- Hinged root of a drone's folding arm. Datum: pivot axis; x runs out along the arm, z up.
- Turns 90 degrees between two ears 19 mm apart, on two 5 mm stubs that end 5.4 mm from the middle.
- A 7 x 2 mm O-ring works against each ear.
- Open stop: the ears' front faces at x 9, z 9 to 13.5, more than 10 mm from the middle.
- A lock presses down at x -16, z 10.5, across the full width.
- Folded stop: a bar touches the underside at x 11.5 to 14.5, z -10.5.
- Holds a 26 mm tube from x 15, axis at z 4. The tube has a 3.1 mm hole 6.5 mm from its end, 45 degrees round from below toward +y.
- Two 12 AWG leads, a signal lead and an XT30 plug cross the pivot.
- Moments: 12.6 N m up, 18.9 N m down.
- Outdoors, dusty; 800 a year.

The leads decide the form. The tongue is a channel 10.5 mm wide, open below, with a cheek on each stub and nothing across the middle. It is 18.7 mm wide, so it has 0.15 mm of play at each ear. Grooves 1.4 mm deep leave 1.55 mm for the 2 mm O-rings, which take up that play.

Aluminium 6061-T6, milled from solid and anodised, suits 800 a year without casting tools.

Between x 9 and 15 the shoulder is solid round the leads' way. Both stops act there, so neither strikes the thin wall of the tube's seat. Downward load puts 18.9 N m / 16 mm = 1,180 N on the tail, which the channel's roof and cheeks carry.

The barrel is 29 mm across and grips the tube over 30 mm. A 1.2 mm slit and an M3 pinch screw close it. A second M3 screw keys the tube through its hole.

CAD program (CadQuery, mm):

```python
"""Arm socket."""

import math
import cadquery as cq

CLEAR = {2.5: 2.7, 3: 3.2, 5: 5.2}
BORE_PLAY = 0.1  # a clamp's bore over its tube
LEAD_IN = 0.4
SLIT = 1.2
SAW_D = 32  # the arc in which a slit ends
LUG_W, LUG_OUT, PINCH_OUT, PINCH_SEAT = 10, 6.5, 3.3, 6  # pinch lug: width; its tip and its screw beyond the barrel; spot face
CORNER_L = 5.2
CORNER_XL = 7.2
PIVOT_D = 5
BLOCK_GAP = 19
SHOULDER = 9
TONGUE_PLAY, PIVOT_LEAD_IN = 0.3, 0.3
TONGUE_W = BLOCK_GAP - TONGUE_PLAY
TONGUE_R, TONGUE_TOP, TONGUE_RAMP = 7, 15, (-7, 2.5)
TAIL_X, TAIL_LOW, LEDGE_Z = -18, 2, 10.5  # the tongue's tail, whose top the lever props
WAY_W, WAY_Z, WAY_BEVEL = 10.5, (-7, 6.5), 0.8  # for two 12 AWG leads, a signal lead and an XT30 plug
RING_GROOVE = (7.2, 2.6, 1.4)
RISE = 4  # of the tube's axis over the pivot
SOCKET_END, SOCKET_LUG_L = 45, 11
SOCKET_SEAT = 15  # the solid shoulder reaches past the stop bar, so the folded arm doesn't strike on the seat's thin wall
ARM_D, BARREL_D = 26, 29
ARM_WALL = 1
BARREL_R = BARREL_D / 2
KEY_AT = 6.5
KEY_ANGLE = 45
KEY_L = 4
KEY_PAD, KEY_PAD_R = (6.5, 9), ARM_D / 2 - ARM_WALL + KEY_L  # the pad under its head leaves the tip flush with the tube's bore
SOCKET_PAD_X = SOCKET_SEAT + KEY_AT - KEY_PAD[1] / 2
SOCKET_SAW_AT = (26, RISE - ARM_D / 2 + 2 - SAW_D / 2)  # where the saw's centre stops

KEY_DIR = cq.Vector(0, math.sin(math.radians(KEY_ANGLE)), -math.cos(math.radians(KEY_ANGLE)))
CHEEKS = [cq.Plane(origin=(0, s * TONGUE_W / 2, 0), xDir=(1, 0, 0), normal=(0, s, 0)) for s in (-1, 1)]
SOCKET_PINCH = cq.Plane(
    origin=(SOCKET_END - SOCKET_LUG_L / 2, LUG_W / 2 + CORNER_L, RISE - BARREL_R - PINCH_OUT),
    xDir=(1, 0, 0),
    normal=(0, 1, 0),
)
SOCKET_KEY = cq.Plane(
    origin=cq.Vector(SOCKET_SEAT + KEY_AT, 0, RISE) + KEY_DIR * KEY_PAD_R,
    xDir=(1, 0, 0),
    normal=KEY_DIR,
)


def tongue():
    """The tongue's side profile, extruded; a third number rounds that corner."""
    points = [(SHOULDER, -TONGUE_R), (SHOULDER, TONGUE_TOP), (TONGUE_RAMP[1], TONGUE_TOP, 2), (TONGUE_RAMP[0], LEDGE_Z, CORNER_L),
              (TAIL_X, LEDGE_Z, 0.3), (TAIL_X, TAIL_LOW, 2), (-TONGUE_R / 2, -TONGUE_R, TONGUE_R)]
    body = (
        cq.Workplane("XZ", origin=(0, TONGUE_W / 2, 0))
        .polyline([p[:2] for p in points])
        .close()
        .extrude(TONGUE_W)
    )
    for x, z, *radius in points:
        if radius:
            body = body.edges(cq.selectors.NearestToPointSelector((x, 0, z))).fillet(radius[0])
    return body


def lugged_ring(r, length, out=LUG_OUT):
    """A barrel's end with a pinch lug below."""
    side, tip = LUG_W / 2, r + out
    # centre of the fillet at the lug's root
    x = side + CORNER_L
    y = math.sqrt((r + CORNER_L) ** 2 - x**2)
    k = r / (r + CORNER_L)
    return (
        cq.Workplane("YZ", origin=(SOCKET_END, 0, RISE))
        .moveTo(1 - side, -tip)
        .lineTo(side - 1, -tip)
        .tangentArcPoint((side, 1 - tip), relative=False)
        .lineTo(side, -y)
        .tangentArcPoint((x * k, -y * k), relative=False)
        .threePointArc((0, r), (-x * k, -y * k))
        .tangentArcPoint((-side, -y), relative=False)
        .lineTo(-side, 1 - tip)
        .tangentArcPoint((1 - side, -tip), relative=False)
        .close()
        .extrude(-length)
    )


def padded(r, blend, length):
    """A barrel's section with the pad of its key screw blended in."""
    tip = cq.Vector(KEY_PAD_R, KEY_PAD[0] / 2, 0)
    # the blend runs from the pad's corner tangent into the barrel
    reach = r + blend
    angle = math.atan2(tip.y, tip.x) + math.acos((reach**2 + tip.Length**2 - blend**2) / (2 * reach * tip.Length))
    centre = cq.Vector(reach * math.cos(angle), reach * math.sin(angle), 0)
    foot = centre * (r / reach)
    mid = centre + ((foot + tip) * 0.5 - centre).normalized() * blend
    return (
        cq.Workplane(cq.Plane(origin=(SOCKET_PAD_X, 0, RISE), xDir=KEY_DIR, normal=(1, 0, 0)))
        .moveTo(tip.x, tip.y)
        .threePointArc((mid.x, mid.y), (foot.x, foot.y))
        .threePointArc((-r, 0), (foot.x, -foot.y))
        .threePointArc((mid.x, -mid.y), (tip.x, -tip.y))
        .close()
        .extrude(length)
    )


def lead_way(length, low=WAY_Z[0]):
    """The way for the motor's leads, along the arm from the shoulder."""
    return (
        cq.Workplane("YZ", origin=(SHOULDER, 0, (low + WAY_Z[1]) / 2))
        .slot2D(WAY_Z[1] - low, WAY_W, 90)
        .extrude(length)
    )


mouth = cq.Workplane("YZ", origin=(SOCKET_END, 0, RISE))
bore, width, depth = RING_GROOVE
tube_bore = ARM_D + BORE_PLAY

barrel = cq.Workplane("YZ", origin=(SHOULDER, 0, RISE)).circle(BARREL_R).extrude(SOCKET_END - SHOULDER)
socket = (
    tongue()
    .union(barrel)
    .union(lugged_ring(BARREL_R, SOCKET_LUG_L))
    .union(padded(BARREL_R, CORNER_XL, SOCKET_END - SOCKET_LUG_L - SOCKET_PAD_X))
)
socket = socket.copyWorkplane(mouth).cskHole(tube_bore, tube_bore + 2 * LEAD_IN, 90, SOCKET_END - SOCKET_SEAT)

socket = socket.cut(lead_way(TAIL_X - SHOULDER, -TONGUE_R - WAY_W))  # the tongue is a channel, open below
socket = socket.cut(lead_way(SOCKET_SEAT - SHOULDER))
socket = socket.edges(
    cq.selectors.BoxSelector(
        (SOCKET_SEAT - 0.1, -WAY_W / 2 - 1, WAY_Z[0] - 1),
        (SOCKET_SEAT + 0.1, WAY_W / 2 + 1, WAY_Z[1] + 1),
        boundingbox=True,
    )
).chamfer(WAY_BEVEL)

for cheek in CHEEKS:
    groove = cq.Workplane(cheek).circle(bore / 2 + width).circle(bore / 2).extrude(-depth)
    socket = (
        socket.cut(groove)
        .copyWorkplane(cq.Workplane(cheek))
        .cskHole(PIVOT_D, PIVOT_D + 2 * PIVOT_LEAD_IN, 90, TONGUE_W / 2)
    )

saw = (
    cq.Workplane("XZ", origin=(SOCKET_SAW_AT[0] + SAW_D / 2, SLIT / 2, SOCKET_SAW_AT[1]))
    .slot2D(2 * SAW_D, SAW_D)
    .extrude(SLIT)
)
socket = socket.cut(saw)

# Spot face, clearance as far as the slit, and thread beyond it.
socket = (
    socket.copyWorkplane(cq.Workplane(SOCKET_PINCH))
    .cboreHole(CLEAR[3], PINCH_SEAT, CORNER_L, CORNER_L + LUG_W / 2)
    .copyWorkplane(cq.Workplane(SOCKET_PINCH))
    .hole(3, LUG_W + 2 * CORNER_L)
)
socket = socket.copyWorkplane(cq.Workplane(SOCKET_KEY)).hole(3, KEY_L)

result = socket
```
